- Thumb wheel and foot in one, for levelling a bench balance; two on each, 6,000 a year.
- Datum: the bench, on the stud's axis.
- It is fixed for good to a steel M8 x 1.25 stud. The stud's lower end is knurled, starts 3 mm above the bench and has a ⌀6 groove from 10 to 13 mm.
- The stud runs in a thread in the housing. The recess above the wheel has its ceiling at 19 mm; the wheel must be able to rise 3 mm.
- The recess wall is 24 mm inboard of the axis. Outboard, the housing's side is 20 mm away at wheel height, and fingers turn the wheel there.
- Carries 65 N in use, and 230 N if someone leans on the balance.
- Wiped with water and ethanol.

The wheel must never slip on its stud, so I mould it in ABS straight over the knurled end; plastic fills the groove and locks it lengthwise. At 44 mm across it stands 2 mm past the housing's side, and twelve lobes give the finger a hold.

The hub is 14 mm across and ends 15 mm up, which leaves 4 mm of rise. The rim is only 7 mm high and dished from above, down to a 2.5 mm floor, so that no section is thick enough to sink badly.

Under the stud's end are 3 mm of plastic, tapered to an 11 mm pad. At 230 N the pad bears 2.3 MPa. Its small radius also keeps turning light: at 65 N and a friction of 0.3, the pad takes about 3 N at the rim.

CAD program (CadQuery, mm):

```python
"""Foot wheel."""

from math import radians, tan
import cadquery as cq

DRAFT = 1
WHEEL_D, WHEEL_LOBES, WHEEL_Z, WHEEL_HUB_Z = 44, 12, (2, 9), 15
STUD_D = 8
STUD_Z = (3, 31)


def peg(d, z0, z1, draft=DRAFT):
    """A drafted round boss or core pin: d across at z0, narrowing toward z1."""
    height = abs(z1 - z0)
    way = cq.Vector(0, 0, 1 if z1 > z0 else -1)
    cone = cq.Solid.makeCone(d / 2, d / 2 - height * tan(radians(draft)), height, cq.Vector(0, 0, z0), way)
    return cq.Workplane(obj=cone)


def make_foot_stud():
    """M8 stud; the wheel is moulded round its knurled end and into the groove."""
    r, (z0, z1) = STUD_D / 2, STUD_Z
    return (
        cq.Workplane("XZ")
        .polyline([(0, z0), (r, z0), (r, WHEEL_HUB_Z - 5), (r - 1, WHEEL_HUB_Z - 5), (r - 1, WHEEL_HUB_Z - 2),
                   (r, WHEEL_HUB_Z - 2), (r, z1 - 1), (r - 1, z1), (0, z1)])
        .close()
        .revolve(360, (0, 0, 0), (0, 1, 0))
    )


def wheel_body():
    low, high = WHEEL_Z
    lobes = (
        cq.Sketch()
        .circle(WHEEL_D / 2)
        .parray(WHEEL_D / 2 + 1.4, 0, 360, WHEEL_LOBES)
        .circle(3.2, mode="s")
        .reset()
        .clean()
        .vertices()
        .fillet(1.5)
        .reset()
    )
    return (
        cq.Workplane("XY", origin=(0, 0, low))
        .placeSketch(lobes)
        .extrude(high - low, taper=DRAFT)
        .rotate((0, 0, 0), (0, 0, 1), 180 / WHEEL_LOBES)
        .faces(">Z")
        .edges()
        .fillet(0.8)
        .cut(peg(WHEEL_D - 7.5, high, low + 2.5, 4))
        .union(peg(14, low, WHEEL_HUB_Z))
        .union(peg(14, low, 0, 35))
    )


result = wheel_body().cut(make_foot_stud())
```
